Design the shaft on which a gauge's toothed sector swings. It runs dry between two brass plates: from the rear plate's front face as datum, the rear plate reaches back 1.5 mm, and the front plate fills 7 to 8 mm. Each has a reamed 2.0 mm bearing hole. The sector is brass, 0.8 mm thick with a 3.5 mm bore, and must sit square and fast from 4.0 to 4.8 mm. The shaft turns 24° each time the line is pumped down. A link pulls the sector with about 3 N and its teeth push with about 1.5 N, and any friction shows up as a reading error. Yearly need: 20,000.

Friction is the enemy, so the pivots are small and smooth: 1.96 mm in the 2.0 mm holes. Stainless steel runs well against brass without oil and doesn't rust. Even with both forces, 4.5 N, on the 1 mm front bearing alone, the pressure is 4.5 / (1.96 × 1) = 2.3 MPa.

The shaft is turned in one chucking, which keeps both pivots and the sector's seat on one axis. A 5 mm collar, 4 mm long, backs the sector and holds it square. The seat is 3.52 mm, a light press in the 3.5 mm bore, and its rim is then staked outward to about 4.1 mm over the sheet.

The front shoulder stands at 6.75 mm, which leaves 0.25 mm of end play between the plates. The pivots end flush with the outer faces.

CAD program (build123d, mm):

```python
"""Arbor."""

from build123d import *

HOLDER_T, PLATE_T, PLATE_GAP, LEVER_T, END_PLAY = 1.5, 1, 7, 0.8, 0.25
SECTOR_LIFT = 4
PIVOT_D = 2
RUNNING = 0.04
TIGHT = 0.02
SEAT_D = 3.5
NECK_D = 2.8


def revolved(*points):
    """A round body from its half section: (r, z), or (r, z, corner radius)."""
    with BuildPart() as body:
        with BuildSketch(Plane.XZ) as half:
            Polygon(*[p[:2] for p in points], align=None)
            for r, z, corner in (p for p in points if len(p) == 3):
                fillet(half.vertices().sort_by_distance((r, z, 0))[0], corner)
        revolve(axis=Axis.Z)
    return body.part


def shaft_section(start, steps, bore=0):
    """The half section of a stepped shaft; each step is (diameter, z where it ends)."""
    starts = [start] + [z for _, z in steps]
    rim = [(d / 2, z) for (d, end), begin in zip(steps, starts) for z in (begin, end)]
    return [(bore / 2, start), *rim, (bore / 2, starts[-1])]


def stepped(start, steps, bore=0):
    return revolved(*shaft_section(start, steps, bore))


def staked_seat(z, blank):
    """A seat that ends at z, with its rim spread over the sheet or still straight."""
    d = SEAT_D + TIGHT
    return [(d, z + 0.6)] if blank else [(d, z), ((2 * d ** 2 - NECK_D ** 2) ** 0.5, z + 0.3)]


def arbor_steps(blank=False):
    return -HOLDER_T, [(PIVOT_D - RUNNING, 0), (5, SECTOR_LIFT), *staked_seat(SECTOR_LIFT + LEVER_T, blank),
                       (NECK_D, PLATE_GAP - END_PLAY), (PIVOT_D - RUNNING, PLATE_GAP + PLATE_T)]


blank = False

result = stepped(*arbor_steps(blank))
```
